- Backbone of a robot's brush head: everything on the head is fixed to it.
- Datum: the middle of its length.
- A plate closes each end, with 1140 mm between the plates' inner faces. Each has two countersunk holes for M5, 20 mm apart.
- On its rear face, M5 screws in pairs 20 mm apart: pivot brackets at ±250 and ±306, a hood at ±217, a depth stop at ±30.
- On top, a motor cover at −540 and −407; below, cable clips at −130 and −225.
- The head hangs from the pivot brackets, centred at ±278. The left end carries the brush motor and half the roller, about 40 N.
- Wash water and sun.
- 300 a year.

So many fixings on three faces suit slotted profile: slot nuts take every one, and each can be shifted to fit. A 20 × 40 mm section has two slots on its broad faces, 20 mm apart, which match the paired screws, and two cores at the same spacing for the end plates.

The ends overhang the brackets by 292 mm. There 40 N makes 11.7 N m. In its weaker direction the slotted section has about 12,700 mm⁴, which gives 9 MPa and, with the bend between the brackets counted, a sag of a little over 1 mm. Stiffness is ample, even if the load came wholly across the thin side.

The beam is sawn to 1140 mm, and its cores are tapped M5, 18 deep, at both ends. The nuts slide in before the end plates go on. Both rear slots are opened at 333 mm on each side of the middle, to let in further nuts with the plates on. A nut is 10 mm wide and 12.5 mm long, and does not pass a round 10 mm hole. So each opening is milled 12 mm wide and 20 mm long, along the beam and 2 mm deep, just through the slot's lips; between its round ends a nut's edges have 14.6 mm. At 333 mm the openings lie clear of the pivot brackets, and of the cable tie that holds the brush motor's lead to the beam at −356. Anodised 6063 stands the wash water without paint, which would clog the slots.

The model, in CadQuery:

```python
"""Head beam: z runs along it to the right, from the middle of its length; its rear face is at -x and its top at +y."""

import cadquery as cq

PROFILE_W, PROFILE_H, SLOT_PITCH, PROFILE_CORE = 20, 40, 20, 4.2
SLOT_OPEN, SLOT_LIP, SLOT_WIDE, SLOT_DEEP, SLOT_FLOOR = 6.2, 1.6, 11, 6.1, 5.6
SLOTS = (-SLOT_PITCH / 2, SLOT_PITCH / 2)
END_THREAD = 18
BEAM_HALF = 570
BEAM_ENTRY_X = 333  # between the pivot brackets and the cable tie at -356
BEAM_ENTRY_L, BEAM_ENTRY_W = 20, 12  # passes a slot nut, 12.5 long and 10 wide
SIDES = (-1, 1)


def profile_section():
    """The 20 x 40 profile: six slots, two cores and a hollow between them."""
    slope = SLOT_DEEP - (SLOT_WIDE - SLOT_FLOOR) / 2
    half = [(0, SLOT_OPEN / 2), (-SLOT_LIP, SLOT_OPEN / 2), (-SLOT_LIP, SLOT_WIDE / 2), (-slope, SLOT_WIDE / 2), (-SLOT_DEEP, SLOT_FLOOR / 2)]
    slot = half + [(x, -y) for x, y in half[::-1]]
    hollow = [(8.2, 2.9), (6, 2.9), (SLOT_FLOOR / 2, SLOT_DEEP)]
    hollow += [(-x, y) for x, y in hollow[::-1]]
    hollow += [(-x, -y) for x, y in hollow]
    faces = [cq.Location((s * PROFILE_W / 2, y, 0), (0, 0, 1), 90 - s * 90) for s in SIDES for y in SLOTS]
    faces += [cq.Location((0, s * PROFILE_H / 2, 0), (0, 0, 1), s * 90) for s in SIDES]
    return (
        cq.Sketch()
        .rect(PROFILE_W, PROFILE_H)
        .vertices()
        .fillet(1.5)
        .reset()
        .push(faces)
        .polygon(slot + slot[:1], mode="s")
        .reset()
        .polygon(hollow + hollow[:1], mode="s")
        .push([(0, y) for y in SLOTS])
        .circle(PROFILE_CORE / 2, mode="s")
        .reset()
    )


def make_head_beam():
    beam = cq.Workplane("XY").placeSketch(profile_section()).extrude(BEAM_HALF, both=True)
    threads = (
        cq.Workplane("XY")
        .workplane(offset=BEAM_HALF - END_THREAD)
        .pushPoints([(0, y) for y in SLOTS])
        .circle(2.5)
        .extrude(END_THREAD)
    )
    entries = (  # nuts can be dropped in here
        cq.Workplane("YZ")
        .workplane(offset=-PROFILE_W / 2)
        .rarray(SLOT_PITCH, 2 * BEAM_ENTRY_X, 2, 2)
        .slot2D(BEAM_ENTRY_L, BEAM_ENTRY_W, 90)
        .extrude(SLOT_LIP + 0.4)
    )
    return beam.cut(threads).cut(threads.mirror("XY")).cut(entries)


result = make_head_beam()
```
